This part reaches behind a live busbar and squeezes it against a copper strap, to make one of the three bar joints of a fuse switch. Plastic must not carry the clamping force.

Sizes are from the clamp screw's axis and the bar's front face.
- Bars: 5 or 10 mm thick, 20 or 30 mm high, upper edge 6.5 mm above the axis. The gap between bars can be as small as 30 mm. The part is pushed in through it with the switch, then lowered.
- In front of the bar: 3 mm of strap and a 1.5 mm steel thrust pad.
- Screw: M5 x 16, turning with its tip on that pad. It must draw the part forward; 2 Nm gives about 2 kN.
- Room: a plastic stop lies 16.5 mm in front of the bar face. Above the bar, the space is 16.5 mm wide and ends 16.8 mm above the axis; its flanks may stop the part turning.

Indoor switchboard, some damp and dust. Make 180,000 a year.

A C-shaped hook closes the force in metal: the screw, threaded into the front arm, pushes on the strap while the rear arm pulls the bar forward. The arms are 16 mm apart inside. Strap and thrust pad take 4.5 mm, which leaves up to 11.5 mm for the bar. Drawn forward to the stop, the hook closes to 4.5 mm, so it grips both thicknesses.

It is 23 mm high, to pass the 30 mm gap. The 5 mm inside bends begin level with the bar's edge, which puts the middle of the back 14 mm from the screw. In 15.9 x 5 mm flat wire that gives 2,000 x 14 / 66 = 424 MPa in bending plus 25 MPa in tension, and more inside the bends. Mild steel would yield, so I use 42CrMo4, bent soft, drilled and tapped, then hardened to about 930 MPa yield and zinc plated.

The 5 mm thickness gives the M5 thread one diameter of length. The flat back, between the flanks, keeps the hook from turning with the screw.

The model, in build123d:

```python
"""Busbar hook. A C-clamp round strap and busbar; it opens 0.25 under load and so is the joint's spring.

Drawn lying on its rear arm, set for a 10 mm bar: Y points up from the screw's axis, Z forward from the bar's front face.
"""

from build123d import *

DRAFT = 0.5
BAR_EDGE = 6.5
HOOK_W, HOOK_T, HOOK_R, HOOK_TIP = 25.4 * 5 / 8, 5, 5, -6.5  # stock flat
HOOK_OPEN = 11.5
HOOK_SET = 10
HOOK_TOP = BAR_EDGE + HOOK_R + HOOK_T
CLAMP_SCREW_D = 5
THRUST_T = 1.5
FLOOR_Z = 28
COPPER_T = 3
THRUST_Z = COPPER_T + THRUST_T
HOOK_FRONT, HOOK_REAR = THRUST_Z + HOOK_OPEN - HOOK_SET + HOOK_T / 2, -HOOK_SET - HOOK_T / 2
HOOK_LINE = [(HOOK_TIP, HOOK_FRONT), (HOOK_TOP - HOOK_T / 2, HOOK_FRONT), (HOOK_TOP - HOOK_T / 2, HOOK_REAR), (HOOK_TIP, HOOK_REAR)]
CUT = Mode.SUBTRACT


def level(z):
    return Plane.XY.offset(z)


def side(x):
    return Plane.YZ.offset(x)


def pegs(places, d, z0, z1, taper=DRAFT, mode=Mode.ADD):
    """Round bosses or holes of diameter d at z0 that narrow toward z1."""
    with BuildSketch(level(z0)) as root:
        with Locations(*places):
            Circle(d / 2)
    return extrude(root.sketch, z1 - z0, taper=taper, mode=mode)


def bent(plane, line, thickness, radius, width):
    """A strip bent along a centre line, half its width to each side of the plane."""
    with BuildSketch(plane) as section:
        with BuildLine():
            FilletPolyline(*line, radius=radius + thickness / 2)
        trace(line_width=thickness)
    return extrude(section.sketch, width / 2, both=True)


with BuildPart() as hook:
    bent(side(0), HOOK_LINE, HOOK_T, HOOK_R, HOOK_W)
    pegs([(0, 0)], CLAMP_SCREW_D, 0, FLOOR_Z, 0, CUT)  # M5

result = hook.part
```
